Tip ejection in this pipette runs from a steel rod at the front of the handle to a long collar round its lower end. We need the link between them. Set z 0 at the collar's top face, on the collar's axis; y points rearward, mm.

The rod is 1.5 strip, 4.6 wide, with its middle at y −8.55. Its foot is at z 4, and a neck 2.6 wide runs from z 6.5 to 9. The collar has an internal M18 × 0.75 thread, 6 deep, and is unscrewed by hand for cleaning. A return spring, Ø15 outside with 0.9 wire, pushes up from below at z 0.5 with up to 6.6 N. The fixed piston cover runs up the middle, Ø12.8 at most.

Around it, the handle's bore is Ø21.4, and two ribs 7.6 apart flank the rod. It slides 5 down and back, dry, with up to 20 N from the thumb. 20,000 a year.

The push comes in 8.55 off the axis, so this part must hold the rod firmly and slide without sticking. It is acetal, moulded round the rod's foot. The plastic fills the neck, which locks the rod in both directions without a screw.

The ring has an M18 × 0.75 thread 5.5 long and a Ø20.7 flange above it. The collar tightens against the flange, and the flange clears the handle's bore by 0.35 all round. Inside, a pocket takes the spring up to a shoulder at z 0.5. Above the shoulder a Ø12.9 bore guides the ring on the piston cover.

The arm rises 12 and encloses 8 of the rod. It is 7 wide, so the ribs leave it 0.3 a side and keep it from twisting. Its back stops at y −6.6, just clear of the cover.

The mould's halves form the thread, and a slide forms the bore.

CAD program (CadQuery, mm):

```python
"""Ejector arm."""

import cadquery as cq

RING_Z, RING_D, RING_H, RING_FLANGE_D, RING_FLANGE_T, RING_SEAT = 5, 18, 5.5, 20.7, 2, 0.5
ARM_W = 7
ARM_H = 12
ARM_BACK = -6.6
ROD_T, ROD_R, ROD_Y, ROD_FROM = 1.5, 0.45, -7.8, 9  # ROD_Y: its rear face; ROD_FROM: its foot, counted like all the rod's heights from RING_Z below z 0


def turned(*outline):
    """An outline of (radius, z), revolved about Z."""
    return cq.Workplane("XZ").polyline(outline).close().revolve(360, (0, 0, 0), (0, 1, 0))


def ring_bore():
    """The room for the ejector spring, and the guide on the piston cover."""
    return turned((0, -RING_H), (7.8, -RING_H), (7.7, RING_SEAT), (6.45, RING_SEAT), (6.45, RING_FLANGE_T), (0, RING_FLANGE_T))


def rod_outline():
    """The outline of the ejector rod's notched foot, up to just above the arm."""
    half = [(2.3, ROD_FROM), (2.3, ROD_FROM + 2.5), (1.3, ROD_FROM + 2.5), (1.3, ROD_FROM + 5), (2.3, ROD_FROM + 5), (2.3, RING_Z + ARM_H + 1)]
    return half + [(-x, z) for x, z in reversed(half)]


def make_rod_foot():
    """The part of the ejector rod that sits in the arm."""
    notches = cq.selectors.BoxSelector((-ARM_W, 2 * ROD_Y, ROD_FROM + 1), (ARM_W, 0, RING_Z + ARM_H))
    return (
        cq.Workplane("XZ", origin=(0, ROD_Y, 0))
        .polyline(rod_outline())
        .close()
        .extrude(ROD_T)
        .edges("|Y")
        .edges(notches)
        .fillet(ROD_R)
    )


r = RING_FLANGE_D / 2
arm = (
    cq.Workplane("XY")
    .circle(r)
    .extrude(ARM_H)
    .intersect(cq.Workplane("XY").box(ARM_W, r, ARM_H, centered=(True, False, False)).translate((0, ARM_BACK - r, 0)))
    .union(turned((0, -RING_H), (RING_D / 2 - 0.4, -RING_H), (RING_D / 2, 0.4 - RING_H), (RING_D / 2, 0), (r, 0), (r, RING_FLANGE_T), (0, RING_FLANGE_T)))  # M18 x 0.75
    .cut(ring_bore())
    .cut(make_rod_foot().translate((0, 0, -RING_Z)))
)

result = arm
```
